- Trims the delivered volume of a pipette: its lower face is the rest for a stop sleeve, and moving that by 1 mm changes the dose by 67 µL. Service staff turn it from above with a key.
- Datum: piston axis, Z 0 at that lower face.
- Stop sleeve: flange 16.7 mm across, pressed up with 15 N. It lifts off at every blow-out, and the setting must hold all the same.
- Handle: internal thread M18 x 1 from Z -2 to 6, then a plain bore, 18.15 mm widening slightly, up to Z 12.8. The well above it must stay free from Z 14.
- The knob's stem, of acetal and up to 10.4 mm across, slides 17 mm through the middle.
- A standard 15.5 x 1.5 mm O-ring is available as a brake.

The fine thread gives the resolution: one turn is 67 µL, so 1 µL is 5.4°. It locks itself under the sleeve's push, but at each blow-out that push is gone. So an O-ring has to hold the nut.

The groove for it is 2 mm wide with a 15.7 mm root, centred at Z 9.8, in the plain part of the bore. The ring is squeezed about 16 % and fitted dry, so that it grips. I estimate 150 N mm of holding torque, to be tested.

The thread takes the lower 8 mm. The nut is 13 mm high and ends 1 mm below the well. Across its top runs a slot, 2 mm wide and 1.2 mm deep, for a forked key that straddles the stem.

The stem must slide past without grease, which would spoil the brake's grip. As the stem is acetal, the nut must not be: dry, the two would squeak and wear. So it is to be moulded in PBT, which runs well on acetal. The mould is split lengthwise, so its halves form thread, groove and slot together, and a slide from below forms the bore, 10.6 mm at the top.

The model, in build123d:

```python
"""Calibration nut. The brake ring in its groove holds the setting, also while the blow-out lifts the stop sleeve off."""

from math import radians, tan
from build123d import *

DRAFT = 0.6
LEAN = tan(radians(DRAFT))
PLAY = 0.2
CAL_THREAD_D = 18
STEM_D = 10.4
CAL_H = 13
CAL_SLOT_W = 2
CAL_SLOT_DEEP = 1.2
BRAKE_ROOT = 15.7
BRAKE_W = 2
BRAKE_AT = 9.8


def outline(*points, plane=Plane.XZ):
    """A closed outline, by default in the XZ plane, which holds the piston axis."""
    with BuildSketch(plane) as sketch:
        with BuildLine():
            Polyline(*points, close=True)
        make_face()
    return sketch.sketch


r, bore, low = CAL_THREAD_D / 2, (STEM_D + PLAY) / 2, BRAKE_AT - BRAKE_W / 2
with BuildPart() as nut:
    revolve(outline((bore + CAL_H * LEAN, 0), (r, 0), (r, low), (BRAKE_ROOT / 2, low), (BRAKE_ROOT / 2, low + BRAKE_W),
                    (r, low + BRAKE_W), (r, CAL_H), (bore, CAL_H)))
    with Locations((0, 0, CAL_H)):
        Box(CAL_SLOT_W, 2 * CAL_THREAD_D, 2 * CAL_SLOT_DEEP, mode=Mode.SUBTRACT)

result = nut.part
```
